This column carries the left end of a crossbeam on a benchtop machine and hides the cables that climb to it. Its foot bolts to the outside of the base. We build 300 a year, for indoor use.

Datum: front edge (y rearward), bench (z up). The column stands from z 10 to 637, under a 3 mm cap.

- Base: M8 at y 15 and 101, z 38 and 107; 5 mm dowels at y 15 and 75, z 72.5.
- Beam end: M8 at y 40 and 61, z 542 and 628; dowels at y 32, z 538 and 632.
- Cables: 25 mm ways at y 100, z 72.5 and 585.
- Belt tension screws, M4: y 17.5, z 565 and 605, turned from outside.
- Two M4 buffers facing the beam: y 4, z 551 and 619.
- Beam cover on the front: M3 at z 561 and 609, 23 mm outward from the face toward the beam.
- Air box, 2 kg, outside: M4 at y 35 and 76, z 426 and 609; its valves at y 76, z 482 and 526.
- Cover, 2 mm, outside the lower cable way: M4 at y 76, z 36.5 and 108.5.

The beam pushes sideways with 65 N at z 585.

A hollow 6063-T6 extrusion, 30 x 120 mm, is column and cable duct in one. It is sawn to 627 mm and drilled and tapped in a jig.

Wall thickness follows what each face holds. The face toward base and beam is 6 mm, for M8 bolts and reamed dowel holes. The front is 7.5 mm, because the buffers' M4 threads run inside it. The outer wall is 3 mm, with two pads, 7 mm deep in all, along y 35 and 76 for the air box's M4 threads.

The M8 heads sit inside on the 6 mm wall, and 14 mm holes in the outer wall let them in. The tension screws have 9 mm holes for the same reason.

Two webs stiffen the box and carry the cap's threads. Behind the rear web lies a duct, 30 x 21 mm, in line with both cable ways. An opening outside the lower one lets cables be guided round the bend; the cover then closes it, on two M4 threads in the pad at y 76.

The 65 N gives 33 N m at the lower cable way, under 5 MPa.

CAD program (build123d, mm):

```python
"""Left column. It also takes the X belt's tension screws and the air box."""

from build123d import *

UP = (0, 0, 1)
RIGHT = (1, 0, 0)
LEFT = (-1, 0, 0)
BACK = (0, 1, 0)
FRONT = (0, -1, 0)


def both(size):
    return (-size, size)


def grid(xs, ys, zs):
    """Every point that the given coordinates make; each is a number or several."""
    xs, ys, zs = (v if hasattr(v, "__iter__") else (v,) for v in (xs, ys, zs))
    return [(x, y, z) for x in xs for y in ys for z in zs]


def shifted(points, x=0, y=0, z=0):
    return [(a + x, b + y, c + z) for a, b, c in points]


PITCH = {3: 0.5, 4: 0.7, 5: 0.8, 6: 1, 8: 1.25}
TAP_DRILL = {3: 2.5, 4: 3.3, 5: 4.2, 6: 5, 8: 6.8}
CLEAR = {3: 3.4, 4: 4.5, 5: 5.5, 6: 6.6, 8: 9}
DOWEL = 5
LEAD_IN = 0.3
PORT_THREAD = 12
SHEET = 1.5
BASE_BOTTOM = 10
WALL = 3
SLOT_Z = (38, 107)  # heights of the T-slots in the base's side, which hold the M8 bolts
HARNESS_Y = 600
HARNESS_Z = 72.5
HARNESS_D = 25
RAIL_Y = 34
BUFFER_Z = 21
STUD_L = 6
PULL_Y = 20
PULL_Z = 7.5
PULL_WAY = 9
COVER_Z = 25
COVER_SCREW_Y = 24
COLUMN_Y, COLUMN_W, COLUMN_D, COLUMN_WALL, COLUMN_CAP = 500, 30, 120, 6, 3
COLUMN_WEBS, COLUMN_PADS, COLUMN_BOLTS, COLUMN_DOWELS = (27.5, 83.5), (35, 76), (15, 101), (15, 75)
COLUMN_FRONT, COLUMN_BACK = 7.5, 5  # walls
COLUMN_COVER_SCREWS = grid(COLUMN_PADS[1], both(36), 0)
BEAM_Z = 585
BEAM_HALF = 55
BEAM_TOP = BEAM_Z + BEAM_HALF
BEAM_PORTS, BEAM_DOWELS = grid(0, both(43), (-15, -36)), grid(0, both(47), -7)
X_COVER_SCREW = 23  # outward from a column's inner face
AIR_Y = 548
AIR_Z = 524
AIR_SCREWS = grid([AIR_Y - COLUMN_Y - y for y in COLUMN_PADS], (-98, 85), SHEET)
MANIFOLD_AT, MANIFOLD_SCREWS = (AIR_Y - COLUMN_Y - COLUMN_PADS[1], -20, SHEET), grid(0, both(22), 0)


def aim(point, normal, x_dir=None):
    return Plane(origin=point, x_dir=x_dir or (BACK if normal[0] else RIGHT), z_dir=normal).location


def boss(points, normal, d, high, mode=Mode.ADD):
    """Cylinders that rise from the points along the normal, or sink if high is negative."""
    with Locations(*[aim(p, normal) * Pos(0, 0, high / 2) for p in points]):
        Cylinder(d / 2, abs(high), mode=mode)


def drilled(points, normal, d, deep):
    boss(points, normal, d, -deep, Mode.SUBTRACT)


def tapped(points, normal, m, deep):
    """A blind thread, drilled three pitches deeper."""
    drilled(points, normal, m, deep)
    drilled(points, normal, TAP_DRILL[m], deep + 3 * PITCH[m])


def coned(points, normal, d, mouth, deep):
    drilled(points, normal, d, deep)
    with Locations(*[aim(p, normal) for p in points]):
        Cone(d / 2, mouth / 2, (mouth - d) / 2, align=(Align.CENTER, Align.CENTER, Align.MAX), mode=Mode.SUBTRACT)


def reamed(points, normal, d, deep):
    """An H7 hole with a lead-in."""
    coned(points, normal, d, d + 2 * LEAD_IN, deep)


def outline(points):
    """A polygon; a point's third number is the radius of its corner."""
    with BuildSketch() as sketch:
        Polygon(*[p[:2] for p in points], align=None)
        for x, y, *radius in points:
            if radius and radius[0]:
                fillet(sketch.vertices().sort_by_distance((x, y, 0))[0], radius[0])
    return sketch.sketch


def oblong(x, y, radius=0):
    return outline([(x[0], y[0], radius), (x[1], y[0], radius), (x[1], y[1], radius), (x[0], y[1], radius)])


def prism(sketch, start, end, plane=Plane.XY, mode=Mode.ADD):
    extrude(plane.offset(start) * sketch, end - start, dir=plane.z_dir, mode=mode)


def side_dowels():
    return grid(0, [COLUMN_Y + y for y in COLUMN_DOWELS], HARNESS_Z)


def column_section():
    """The face toward the beam lies on x = 0, the front on y = 0."""
    with BuildSketch() as sketch:
        add(oblong((0, COLUMN_W), (0, COLUMN_D), 1))
        add(oblong((COLUMN_WALL, COLUMN_W - WALL), (COLUMN_FRONT, COLUMN_D - COLUMN_BACK)), mode=Mode.SUBTRACT)
        for y in COLUMN_PADS:
            add(oblong((COLUMN_W - 7, COLUMN_W), (y - 6, y + 6)))
        with Locations(*grid(COLUMN_W / 2, COLUMN_WEBS, 0)):
            Rectangle(COLUMN_W, WALL)
            Circle(4)
            Circle(TAP_DRILL[4] / 2, mode=Mode.SUBTRACT)
        with Locations(*grid((0, COLUMN_W), COLUMN_WEBS, 0)):
            Rectangle(1.2, 2, mode=Mode.SUBTRACT)  # lines along both faces
    return sketch.sketch


def column_bolts():
    return grid(COLUMN_WALL, COLUMN_BOLTS, SLOT_Z)


def on_column(x, points):
    """Where points of the beam's end lie on a column."""
    return [(x, COVER_Z - z, BEAM_Z + y) for _, y, z in points]


def beam_bolts():
    return on_column(COLUMN_WALL, BEAM_PORTS)


def make_right_column():
    with BuildPart() as part:
        prism(column_section(), BASE_BOTTOM, BEAM_TOP - COLUMN_CAP)
        bolts = column_bolts() + beam_bolts()
        drilled(bolts, RIGHT, CLEAR[8], COLUMN_WALL)
        drilled(bolts, LEFT, 14, COLUMN_W)
        drilled(grid(0, HARNESS_Y - COLUMN_Y, (HARNESS_Z, BEAM_Z)), LEFT, HARNESS_D, COLUMN_WALL)
        drilled([(COLUMN_W, HARNESS_Y - COLUMN_Y, HARNESS_Z)], RIGHT, HARNESS_D, WALL)
        drilled([(COLUMN_W, y, HARNESS_Z + z) for y, z, _ in COLUMN_COVER_SCREWS], RIGHT, 4, 7)
        reamed(shifted(side_dowels(), y=-COLUMN_Y) + on_column(0, BEAM_DOWELS), LEFT, DOWEL, COLUMN_WALL)
        tapped(on_column(0, grid(0, both(RAIL_Y), BUFFER_Z)), LEFT, 4, STUD_L + 1.5)
        drilled(grid(X_COVER_SCREW, 0, [BEAM_Z + z for z in both(COVER_SCREW_Y)]), FRONT, 3, COLUMN_FRONT)
        drilled(grid(COLUMN_W / 2, COLUMN_WEBS, BEAM_TOP - COLUMN_CAP), UP, 4, PORT_THREAD)
    return part.part


with BuildPart() as part:
    mirror(make_right_column(), Plane.YZ)
    pulls = grid(-COLUMN_WALL, COVER_Z - PULL_Z, [BEAM_Z + z for z in both(PULL_Y)])
    drilled(pulls, LEFT, CLEAR[4], COLUMN_WALL)
    drilled(pulls, RIGHT, PULL_WAY, COLUMN_W)
    drilled([(-COLUMN_W, AIR_Y - COLUMN_Y - x, AIR_Z + y) for x, y, _ in AIR_SCREWS + shifted(MANIFOLD_SCREWS, *MANIFOLD_AT)], LEFT, 4, 7)

result = part.part
```
